Where a servo's lead leaves its case, splashes must stay out and a tug must not reach the solder joints.
1. The lead is a flat ribbon of three cores, each 1.6 mm across and 1.6 apart. Its centre is 2.8 above the case's bottom seam.
2. It passes a notch in the 1.2 mm end wall. The notch is 7 wide at the seam, 4 high, with sides leaning in by 2 degrees, and is open at the seam.
3. A bottom cover closes the notch. Its lip stands 0.9 above the seam, 1.25 in from the wall's outer face, and a 0.6 mm sealing ring lies against the lip's outside in a space 0.78 wide and 0.43 high.
4. The outside must stay low, as the servo is hooked into its tray by this end.
5. 30,000 a year; the piece is threaded on the lead before soldering.

Rubber can seal both the notch and the cores, so this is one compression moulding in NBR, with a side core for the lead's bore.

The body is 0.2 mm larger than the notch at its sides and top, and is squeezed as it slides in. A flange 0.9 mm thick on each face of the wall, 8.6 wide, keeps a tug from pulling it through.

The bore has three lobes of 1.35 mm for the 1.6 mm cores, so each is gripped, and a 0.4 mm slit takes the webs between them. The underside is cut to the form of the cover's lip and sealing ring, which lets the seam's seal run on across the notch.

Outside, a boot tapers to 6.3 x 2.6 mm, 5 mm from the wall, and supports the lead where it bends. Nothing there rises more than 4.2 mm above the seam.

CAD program (CadQuery, mm):

```python
"""Grommet."""

import math

import cadquery as cq

CASE_L = 40
LOWER_SEAM = 2.2
WALL = 1.2
LOWER_LIP_H = 0.9
LIP_INSET = 1.25
LIP_TOP = LOWER_SEAM + LOWER_LIP_H  # the top of the bottom cover's lip, on which the inner flange stands
REBATE_W = 0.78
REBATE_H = 0.43
WIRE_D, LEAD_Z = 1.6, 5
GROMMET_W, GROMMET_TOP, GROMMET_FLANGE, GROMMET_LIP = 7, 6.2, 0.9, 0.8  # low, so that the servo hooks lead first into its tray
GROMMET_SQUEEZE, GROMMET_BORE, GROMMET_SLIT = 0.2, 1.35, 0.4  # it is larger than its notch, and grips each core
BOOT_L, BOOT_END = 5, (6.3, 2.6)


def lead_notch(x, grow=0):
    """The notch for the grommet in the end wall."""
    half, top = GROMMET_W / 2 + grow, GROMMET_TOP + grow
    half_top = half - (top - LOWER_SEAM) / math.tan(math.radians(88))
    return (
        cq.Workplane("YZ", origin=(x, 0, 0))
        .polyline([(-half, LOWER_SEAM), (half, LOWER_SEAM), (half_top, top), (-half_top, top)])
        .close()
    )


def lead_hole():
    """The grommet's bore along X, a lobe for each core and a slit for the webs between them."""
    return (
        cq.Sketch()
        .rect(2 * WIRE_D, GROMMET_SLIT)
        .rarray(WIRE_D, 1, 3, 1)
        .circle(GROMMET_BORE / 2)
        .reset()
        .clean()
    )


def make_grommet():
    """Fills the notch in the case's end wall, with a flange on each side of the wall.

    The origin is the middle of the case's base: the bottom seam is at Z 2.2, the wall's outer face at X -20, and the boot points to -X.
    """
    outside, inside = -CASE_L / 2, -CASE_L / 2 + WALL + 0.05
    wide, low_top = GROMMET_W + 2 * GROMMET_LIP, GROMMET_TOP + GROMMET_SQUEEZE
    grommet = lead_notch(outside, GROMMET_SQUEEZE).extrude(inside - outside)

    for x, way, bottom, top in ((outside, -1, LOWER_SEAM, low_top), (inside, 1, LIP_TOP, GROMMET_TOP + GROMMET_LIP)):
        flange = (
            cq.Workplane("YZ", origin=(x, 0, (bottom + top) / 2))
            .rect(wide, top - bottom)
            .extrude(way * GROMMET_FLANGE)
            .edges("|X")
            .fillet(0.5)
        )
        grommet = grommet.union(flange)

    boot_end = cq.Sketch().rect(*BOOT_END).vertices().fillet(1).reset()
    boot_root = cq.Sketch().rect(GROMMET_W, 2 * (low_top - LEAD_Z)).vertices().fillet(1).reset()
    boot = (
        cq.Workplane("YZ", origin=(outside - BOOT_L, 0, LEAD_Z))
        .placeSketch(boot_end, boot_root.moved(cq.Location(cq.Vector(0, 0, BOOT_L - GROMMET_FLANGE))))
        .loft()
    )
    grommet = grommet.union(boot)

    # the rebate for the seam's ring
    rebate_x = outside + LIP_INSET - REBATE_W
    rebate = cq.Workplane("XY", origin=(rebate_x, 0, LOWER_SEAM)).box(
        2 * WALL, 2 * wide, REBATE_H, centered=(False, True, False)
    )
    bore = cq.Workplane("YZ", origin=(outside, 0, LEAD_Z)).placeSketch(lead_hole()).extrude(2 * BOOT_L, both=True)
    return grommet.cut(rebate).cut(bore)


result = make_grommet()
```
